Design the pin on which a tote-pulling finger turns.

Positions are along the pin's axis, from the finger's back face, forward positive.

- The finger is 12 thick, with a reamed 10 mm hole. It must turn with the pin.
- Two aluminium bearing blocks with 10 mm bores lie from -12.2 to -0.2 and from 12.2 to 24.2.
- A servo drives the pin from behind with a flat tongue 3 thick and 7 wide, which reaches from -19.5 to -14.5. It gives 1 N m, 2 at peak, and must not carry side load. When the finger stands upright, the tongue's width lies square to the finger's length.
- The tote's pull bends the pin with up to 18 N m at the finger.
- The pin goes into the finger from behind, before the blocks are fitted.
- It runs dry, indoors, a quarter turn at a time.
- Two per robot, 1,000 a year.

One diameter nearly does everything. The journals are 9.96, for 0.04 of play in the blocks. Where the finger sits, the pin grows to 10.03, a press fit that carries the servo's torque without a key or a cross pin. Half-millimetre tapers lead into that seat.

The bending is shared by the two blocks, so the pin sees about 9 N m. On 9.96 that is 32 x 9,000 / (π x 988) = 93 MPa, well inside what 303 stainless takes. This steel turns freely and needs no plating, which would upset the press fit.

The pin is 43.2 long and ends flush with the front block. A slot 3.04 wide and 5 deep is milled across its back end. The pin is pressed in with this slot square to the finger's length, as the tongue needs it; the fit leaves no way to turn it later. The tongue slides in with 0.5 left at the bottom, so the servo gives torque and no thrust. Both ends are chamfered.

CAD program (CadQuery, mm):

```python
"""Finger pivot. Along z, with the finger's back face at z = 0; the servo's tongue drives it by the slot."""

import cadquery as cq

FINGER_T = 12
THRUST_T = 12
FINGER_FLOAT = 0.2
FINGER_PIVOT_D, FINGER_GRIP, JOURNAL_PLAY, TONGUE = 10, 0.03, 0.04, (3, 5)  # the servo's tongue: thickness and length
SERVO_Y = -20


def about(middle, width):
    return middle - width / 2, middle + width / 2


THRUST_Y = about(FINGER_T / 2, FINGER_T + 2 * FINGER_FLOAT + THRUST_T)
FINGER_PIVOT_ENDS = (SERVO_Y + 1, THRUST_Y[1] + THRUST_T / 2)

(back, front), r, seat = FINGER_PIVOT_ENDS, (FINGER_PIVOT_D - JOURNAL_PLAY) / 2, (FINGER_PIVOT_D + FINGER_GRIP) / 2

pivot = (
    cq.Workplane("XZ")
    .polyline([
        (0, back), (r - 0.5, back), (r, back + 0.5),
        (r, 0), (seat, 0.5), (seat, FINGER_T - 0.5), (r, FINGER_T),
        (r, front - 0.5), (r - 0.5, front), (0, front),
    ])
    .close()
    .revolve(360, (0, 0, 0), (0, 1, 0))
)
slot = (
    cq.Workplane("XY", origin=(0, 0, back))
    .rect(2 * FINGER_PIVOT_D, TONGUE[0] + JOURNAL_PLAY)
    .extrude(TONGUE[1])
)

result = pivot.cut(slot)
```
